The gripper of a small robot arm tilts 62 degrees down and 58 up between two cheeks on the forearm, and this one carries its pivot on the side where the gripper's motor barrel is; gripper and load weigh 165 g. From the wrist's axis, with x toward the forearm and z outward from the gearbox face that the cheek is screwed to, the screw holes are at (27.5, ±16), the gearbox begins at x = 18.5 and the other cheek's 25 mm drum, with a 2.6 mm screw hole on the axis, ends at z = -16.5. The gripper has an 8.6 mm bearing on the axis, outward from z = -5.3, and its barrel, 26.4 mm across, lies along x at z = 9.5 and ends 6.5 mm behind the axis; 60,000 are needed a year.

A flat cheek would run into the barrel, which reaches in to z = 9.5 - 13.2 = -3.7. So the cheek steps inward round the axis: a round well, 30.2 mm across, drops to z = -5.5 and is open toward the gripper, where the barrel swings. The plate's front edge is at x = 7, so that the barrel reaches its 62 degrees down. The rim's front corner, where this edge meets the well, is then 13.6 mm from the barrel's centre line, and the barrel's fins there, 26 mm across, need 13 mm, which leaves 0.6 mm. With the edge at x = 5.5 the corner would be only 12.7 mm away, and a fin would strike the rim at about 60 degrees.

From the well's floor a 25 mm hollow drum goes on inward to the other cheek, and an 8.4 mm trunnion stands 4.5 mm outward as the gripper's pivot. A 2.6 x 10 screw passes down the trunnion and ties the two cheeks together, so that the light plates brace each other.

The plate is 2 mm thick with a 4 mm high rim, 1.8 mm wide, for stiffness. The back of the step ends at a radius of 17 mm, which leaves 1.5 mm to the gearbox.

It is injection moulded in ABS. Well, drum and trunnion all lie along the wrist's axis, so the mould opens that way without slides, with a stepped parting.

The model, in CadQuery:

```python
"""Far cheek."""

import math
import cadquery as cq

WRIST_LINK = 50
DRAFT, LEAD_IN = 0.6, 0.3
WALL = 1.8
CLEAR = 2.9
HEAD_ROOM = 5.4
BOX_THICK = 29
BOX_MID = BOX_THICK / 2
FRONT_HOLES = [(-22.5, -16), (-22.5, 16)]
CHEEK_BACK = 34
CHEEK_KNEE = 26
CHEEK_HALF = 22.7
CHEEK_T = 2
CHEEK_RIM = 4
FAR_ARC = 39
WRIST_DRUM, DRUM_SEAM_Y, DRUM_END_Y, STEP_R, TRUNNION = 25, -2, 9, 15, 8.4
CHEEK_SCREWS = [(WRIST_LINK + x, y) for x, y in FRONT_HOLES]


def polar(r, degrees):
    return (r * math.cos(math.radians(degrees)), r * math.sin(math.radians(degrees)))


def spin(*profile):
    """Revolves an (r, z) profile about z."""
    return cq.Workplane("XZ").polyline(profile).close().revolve(360, (0, 0, 0), (0, 1, 0))


def post(d, z0, z1, lead=0, draft=DRAFT):
    """A round boss, d across at its foot z0, with a lead-in at its tip."""
    way, r = math.copysign(1, z1 - z0), d / 2 - abs(z1 - z0) * math.tan(math.radians(draft))
    end = [(r, z1 - way * lead), (r - lead, z1)] if lead else [(r, z1)]
    return spin((0, z0), (d / 2, z0), *end, (0, z1))


def bore(d, z0, z1, draft=0):
    """The tool for a hole, d across at its mouth z0."""
    r = d / 2 - abs(z1 - z0) * math.tan(math.radians(draft))
    return spin((0, z0), (d / 2, z0), (r, z1), (0, z1))


def cheek_plan(inset, tip, z):
    """A cheek's outline at height z, without the arc at its back; tip is the front end of its upper edge."""
    half, back, knee = CHEEK_HALF - inset, CHEEK_BACK - inset, CHEEK_KNEE + 0.2 * inset
    x, y = tip[0] + 0.3 * inset, tip[1] - inset
    corners = [(x, -y), (knee, -half), (back, -half), (back, half), (knee, half), (x, y)]
    return cq.Workplane("XY", origin=(0, 0, z)).polyline(corners).close()


def make_far_cheek():
    tip, end, seam = (7, 16.5), DRUM_END_Y - BOX_MID, DRUM_SEAM_Y - BOX_MID  # the front edge clears the barrel's fins at 62 degrees down
    wrist = (WRIST_LINK, 0, 0)
    low_x = (False, True, False)

    cheek = (
        cheek_plan(0, tip, 0)
        .extrude(CHEEK_RIM, taper=DRAFT)
        .cut(bore(FAR_ARC, 0, CHEEK_RIM, draft=-DRAFT).translate(wrist))
    )
    front = cq.Workplane("XY").box(tip[0] + WALL, 2 * CHEEK_HALF, CHEEK_RIM, centered=low_x)  # keeps the rim's full width at the front edge
    rib = cq.Workplane("XY").box(CHEEK_BACK, 2 * 0.9, CHEEK_RIM, centered=low_x)
    pocket = (
        cheek_plan(WALL, tip, CHEEK_T)
        .extrude(CHEEK_RIM - CHEEK_T)
        .cut(bore(FAR_ARC + 2 * WALL, CHEEK_RIM, 0).translate(wrist))
        .cut(bore(2 * (STEP_R + WALL), CHEEK_RIM, 0))
        .cut(front)
        .cut(rib)
    )
    cheek = cheek.cut(pocket)

    # It steps inward, round the gripper's motor barrel
    fan = [(0, 0), polar(30, -50), (30, 0), polar(30, 50)]
    step = (
        cq.Workplane("XY")
        .polyline(fan)
        .close()
        .extrude(end - WALL, taper=DRAFT)
        .intersect(post(2 * STEP_R + 4, 0, end - WALL))
    )
    screws = cq.Workplane("XY").pushPoints(CHEEK_SCREWS).circle(CLEAR / 2).extrude(CHEEK_T)
    return (
        cheek.union(step)
        .cut(bore(2 * STEP_R + 0.2, CHEEK_RIM, end, draft=DRAFT))
        .union(post(WRIST_DRUM, end, seam))
        .cut(bore(WRIST_DRUM - 2 * WALL, seam, end - WALL, draft=DRAFT))
        .union(post(TRUNNION, end, -1, lead=LEAD_IN))
        .union(post(TRUNNION, end - WALL, seam))
        .cut(bore(HEAD_ROOM + 0.2, -1, seam + 2, draft=DRAFT))
        .cut(bore(CLEAR, seam + 2, seam))
        .cut(screws)
    )


result = make_far_cheek()
```
